- Job: holds rack, pinion, steering motor and angle sensor of a patrol robot in line.
- Datum: the rack's axis, across the robot, at the middle of the pinion's teeth; y to the rear, z up.
- Rack: 20 mm, in two bronze guides of 26 outside, one from each end.
- Pinion axis: along y, 22 up. Bearings: 42 x 9 from y = −13 to −22, pressed; 47 x 12 from y = 13 to 25, sliding.
- Motor: face at y = 32, spigot 50 x 3, M5 screws on a 52 square round the pinion's axis.
- Sensor: face at y = −27, M4 screws 54 apart, shaft way 36.
- A 14 mm pad presses the rack up from below, on an M16 x 25 set screw.
- Two frame plates, 90 apart, with 6.6 holes at y = −10 and 6, z = 38.
- Motor's peak: 1880 N along the rack, 685 N parting the mesh. A wheel that hits a kerb doubles both, to about 3750 N and 1365 N.
- Splashes; 100 a year.

Everything here depends on bores that agree with each other, so the housing is one block of 6061-T6, milled. A casting would need the same boring and a tool besides.

The block is 89.8 wide, so it slips between the frame plates, and runs from 38 below the rack to 58 above it. The motor's 50 spigot bore, the 47 seat and the 42 seat get smaller from the rear, so all three are bored in one set-up and share one axis. A 36 hole then opens the front wall, whose remaining 5 mm backs the pressed bearing. The 47 seat is 0.2 deeper than its bearing needs, so that one can float.

The 42 bore reaches down to 1 above the rack's axis and breaks into the 26 rack bore; that opening is where the teeth mesh. Below it a 14 bore guides the pad, and 20 mm of M16 thread takes its screw. Each end has two M6 threads, 12 deep.

The part in FreeCAD (millimetres):

```python
"""Rack housing."""

import FreeCAD as App
import Part
from FreeCAD import Vector

RACK_MODULE = 2
RACK_PINION = 17
RACK_TIPS = 7
RACK_PITCH_LINE = RACK_TIPS - RACK_MODULE
PINION_UP = RACK_PITCH_LINE + RACK_MODULE * RACK_PINION / 2
HOUSING_HALF, HOUSING_FRONT, HOUSING_BACK, HOUSING_LOW, HOUSING_TOP = 45, -27, 32, -38, 58
HOUSING_SCREWS, SERVO_SCREW, SERVO_PILOT, ENCODER_SCREW, GUIDE_D = [(-10, 38), (6, 38)], 26, 50, 27, 26
PINION_SHOULDER = (28.5, 13)
PINION_FLOAT = 0.2
SERVO_SPIGOT = 3
ENCODER_WAY = 36
RACK_PAD = (14, 8, 22)
PAD_SCREW = (16, 25)
COARSE = {4: 0.7, 5: 0.8, 6: 1}
BEARINGS = {"6905": (25, 42, 9), "6005": (25, 47, 12)}
SIDES = (-1, 1)
UP, DOWN, LEFT, RIGHT, FORE, AFT = (Vector(*v) for v in [(0, 0, 1), (0, 0, -1), (1, 0, 0), (-1, 0, 0), (0, -1, 0), (0, 1, 0)])


def corners(x, y):
    return [(a * x, b * y) for a in SIDES for b in SIDES]


def block(x0, x1, y0, y1, z0, z1):
    return Part.makeBox(x1 - x0, y1 - y0, z1 - z0, Vector(x0, y0, z0))


def peg(d, start, way, length):
    return Part.makeCylinder(d / 2, length, Vector(*start), way)


def tapped(d, mouth, way, deep, spare=3):
    """A blind thread, with the tap drill's hole so many pitches deeper."""
    core, floor = (d - COARSE[d]) / 2, deep + spare * COARSE[d]
    points = [(0, 0), (d / 2, 0), (d / 2, deep), (core, deep), (core, floor), (0, floor + 0.6 * core), (0, 0)]
    section = Part.Face(Part.makePolygon([Vector(x, 0, z) for x, z in points]))
    hole = section.revolve(Vector(0, 0, 0), UP, 360)
    hole.Placement = App.Placement(Vector(*mouth), App.Rotation(UP, way))
    return hole


PINION_NOSE, PAD_THREAD = PINION_SHOULDER[1] + BEARINGS["6905"][2], 4 - HOUSING_LOW - RACK_PAD[2]
PINION_BORES = [(SERVO_PILOT, SERVO_SPIGOT + 0.5), (BEARINGS["6005"][1], HOUSING_BACK - PINION_SHOULDER[1] + PINION_FLOAT), (BEARINGS["6905"][1] - 0.02, HOUSING_BACK + PINION_NOSE),
                (ENCODER_WAY, HOUSING_BACK - HOUSING_FRONT + 1)]  # the nose bearing is pressed into N7, the other floats in H7


def make_rack_housing():
    housing = block(-HOUSING_HALF + 0.1, HOUSING_HALF - 0.1, HOUSING_FRONT, HOUSING_BACK, HOUSING_LOW, HOUSING_TOP)
    housing = housing.cut(peg(GUIDE_D, (-HOUSING_HALF, 0, 0), LEFT, 2 * HOUSING_HALF))
    for d, deep in PINION_BORES:
        housing = housing.cut(peg(d, (0, HOUSING_BACK, PINION_UP), FORE, deep))
    housing = housing.cut(peg(RACK_PAD[0], (0, 0, 0), DOWN, -HOUSING_LOW))
    housing = housing.cut(peg(PAD_SCREW[0], (0, 0, HOUSING_LOW), UP, PAD_THREAD))
    for x, z in corners(SERVO_SCREW, SERVO_SCREW):
        housing = housing.cut(tapped(5, (x, HOUSING_BACK, PINION_UP + z), FORE, 11))
    for s in SIDES:
        housing = housing.cut(tapped(4, (s * ENCODER_SCREW, HOUSING_FRONT, PINION_UP), AFT, 9))
        for y, z in HOUSING_SCREWS:
            housing = housing.cut(tapped(6, (s * (HOUSING_HALF - 0.1), y, z), RIGHT * s, 12))
    return housing.removeSplitter()


result = make_rack_housing()
Part.show(result)
```
